A soft polyurethane disc stops the boom if it overswings. One M16 cap screw through its middle holds it to a steel post, and over time the plastic would creep away from under the screw. Design the piece that carries the clamping force past the plastic and still keeps the disc on its post. From the post's face, the disc has a 22.5 mm hole for the first 30 mm, then a 34 mm recess out to its striking face at 60 mm. The screw is 60 mm long with a head 24 mm in diameter and 16 mm high; it is tightened to no more than 30 kN and needs at least 24 mm of thread in the post. Nothing hard may come within 8 mm of the striking face. Rain and grit get in. Eighty a year.

The clamping force has to run from screw head to post through steel, so this is a flanged sleeve. It is turned from S355 and zinc plated against the rain.

Its 22 mm body slips into the 22.5 mm hole and is 30 mm long, level with the floor of the recess. The bore of 17 mm clears the screw's shank, but not the fillet under its head, which may be up to 17.7 mm across. On a square edge the head could ride on that fillet. So the flange end of the bore has a 0.5 mm chamfer, which opens it to 18 mm. The chamfered end that stands on the post has 119 mm², so 30 kN gives 252 MPa, below the steel's 345 at this bar size. That is why the tightening limit matters.

A flange of 32 x 3 mm overlaps the plastic all round and holds the disc without squeezing it. The screw passes through 33 mm and has 27 mm left for the post. Its head ends at 33 + 16 = 49 mm, which is 11 mm below the striking face.

CAD program (OpenSCAD, mm):

```openscad
// Buffer sleeve.

$fn = 96;

bore = 17;
d = 22;
length = 30;
flange = 32;
thickness = 3;

end_chamfer = 0.5;
flange_chamfer = 1;
// The bore's chamfer clears the fillet under the screw's head.
bore_chamfer = 0.5;

module buffer_sleeve() {
    top = length + thickness;
    rotate_extrude()
        polygon([
            [bore / 2, 0],
            [d / 2 - end_chamfer, 0],
            [d / 2, end_chamfer],
            [d / 2, length],
            [flange / 2, length],
            [flange / 2, top - flange_chamfer],
            [flange / 2 - flange_chamfer, top],
            [bore / 2 + bore_chamfer, top],
            [bore / 2, top - bore_chamfer]
        ]);
}

buffer_sleeve();
```
